The tool rest of our wood lathe stands on a movable base; please design that base, 3,000 a year.

It lies across the bed's flat ways (96 wide, 26 slot) and must slide at least 100 over its clamp bolt, and swivel about it. The bolt's head, 23 across, reaches 27 above the ways. A cam shaft runs lengthwise through the head, its axis 14 above the ways: 16 across in the middle, with a journal of 9.9 at the far end and 18.9 at the user's end, where the lever is. The clamp pulls with 3.8 kN.

At the user's end the base holds the rest's post, 15.9 across and 80 long, upright and adjustable. The post's shoulder must come down to 80 above the ways. An M8 x 25 hand lever with a 5.5 dog point locks it. A catch puts 300 N down on the rest, 75 from the post.

The base is a beam with a long groove underneath and a socket at one end. Cast iron gives that shape in one piece, sand-cast, with the foot and the channel milled and the holes bored. The channel clears the bolt's head by only 0.5 mm a side, too little for walls left as cast.

The beam is 230 mm long, 36 mm wide and 35 mm high. The channel for the bolt is 24 mm wide, 28 mm high and 142 mm long, which gives about 118 mm of slide. It leaves side walls of 6 mm at the foot and a 7 mm roof. The clamped shaft presses the base down beyond the ways, with up to 76 N·m at their edge; the catch adds 41 N·m, making about 41 MPa.

The shaft's bores are 10 and 19 mm, so it goes in from the lever end. The post's tower is 80 mm high and 34 mm square at the top, with 9 mm of wall round a 16 mm hole. It stands 19 mm to one side of the shaft, so the hole misses the bore. A pad on the tower lengthens the M8 thread to about 14 mm.

The model, in FreeCAD:

```python
"""Rest base."""

import FreeCAD as App
import Part
from FreeCAD import Vector

cam_journal = 19
cam_pin = 10
banjo_len, banjo_w, banjo_h, banjo_nose, banjo_cam_z = 230, 36, 35, 31, 14
channel, channel_r = (38, 180, 24, 28), (5, 2)  # from, to, width, height; radii of corners and roof
post_d, post_x, post_y, tower_h, tower_top, post_lock_z = 16, 206, -19, 80, 34, 67
lock_pad = 22


def pad(z, x0, x1, y0, y1, r):
    """A level outline with round corners, for a loft."""
    corners = [(x1 - r, y0 + r, 270), (x1 - r, y1 - r, 0), (x0 + r, y1 - r, 90), (x0 + r, y0 + r, 180)]
    arcs = [Part.makeCircle(r, Vector(x, y, z), Vector(0, 0, 1), a, a + 90) for x, y, a in corners]
    edges = []
    for last, arc in zip(arcs[-1:] + arcs[:-1], arcs):
        edges.append(Part.makeLine(last.valueAt(last.LastParameter), arc.valueAt(arc.FirstParameter)))
        edges.append(arc)
    return Part.Wire(edges)


def round_top(solid, r):
    """Fillet all edges of the highest face."""
    top = max(solid.Faces, key=lambda f: f.CenterOfMass.z)
    return solid.makeFillet(r, top.Edges)


def banjo_outside():
    w, t = banjo_w / 2, tower_top / 2

    def arch(x, half, high, r, length):
        points = [(-half, 0), (half, 0), (half - high / 30, high), (high / 30 - half, high), (-half, 0)]
        profile = Part.Face(Part.makePolygon([Vector(x, y, z) for y, z in points]))
        bar = profile.extrude(Vector(length, 0, 0))
        shoulders = [
            e for e in bar.Edges
            if e.BoundBox.ZMin > high - 0.01 and e.BoundBox.XLength > length - 0.01
        ]
        return bar.makeFillet(r, shoulders)

    nose_points = [(0, 0), (banjo_nose - 3, 0), (banjo_nose + 4, banjo_h), (0, banjo_h), (0, 0)]
    nose_cut = Part.Face(
        Part.makePolygon([Vector(x, -w - 1, z) for x, z in nose_points])
    ).extrude(Vector(0, 2 * (w + 1), 0))
    tower = Part.makeLoft(
        [
            pad(0, post_x - t - 6, banjo_len - 1, post_y - t - 3, post_y + t + 3, 7),
            pad(tower_h, post_x - t, post_x + t, post_y - t, post_y + t, 7),
        ],
        True,
    )
    tower = round_top(tower, 3)
    blend = Part.makeLoft(
        [
            pad(0, post_x - 32, post_x, -27, 4, 4),
            pad(banjo_h - 6, post_x - 30, post_x, -25, 4, 4),
            pad(banjo_h + 9, post_x - 20, post_x, -23, 4, 4),
        ],
        True,
        True,
    )
    # lengthens the locking thread
    lock_boss = Part.makeLoft(
        [
            pad(banjo_h - 5, post_x - 10, post_x + 10, post_y, post_y + lock_pad + 0.7, 4),
            pad(post_lock_z + 9, post_x - 9, post_x + 9, post_y, post_y + lock_pad - 0.2, 4),
        ],
        True,
    )
    return (
        arch(banjo_nose - 4, w, banjo_h, 11, banjo_len - banjo_nose + 4)
        .cut(nose_cut)
        .fuse(arch(0, 14, banjo_cam_z + 13.5, 12.5, banjo_nose + 6))
        .fuse(tower)
        .fuse(blend)
        .fuse(lock_boss)
    )


x0, x1, width, high = channel
room = Part.Face(pad(0, x0, x1, -width / 2, width / 2, channel_r[0])).extrude(Vector(0, 0, high))
room = round_top(room, channel_r[1])
pin_hole = Part.makeCylinder(
    cam_pin / 2, channel[0] + 2, Vector(0, 0, banjo_cam_z), Vector(1, 0, 0)
)
journal_hole = Part.makeCylinder(
    cam_journal / 2, banjo_len - channel[1] + 2, Vector(banjo_len, 0, banjo_cam_z), Vector(-1, 0, 0)
)
post_hole = Part.makeCylinder(post_d / 2, tower_h, Vector(post_x, post_y, 0))
lock_hole = Part.makeCylinder(
    8 / 2, lock_pad + 1, Vector(post_x, post_y + lock_pad + 1, post_lock_z), Vector(0, -1, 0)
)

banjo = (
    banjo_outside()
    .cut(room)
    .cut(pin_hole)
    .cut(journal_hole)
    .cut(post_hole)
    .cut(lock_hole)
    .removeSplitter()
)

result = banjo
Part.show(result)
```
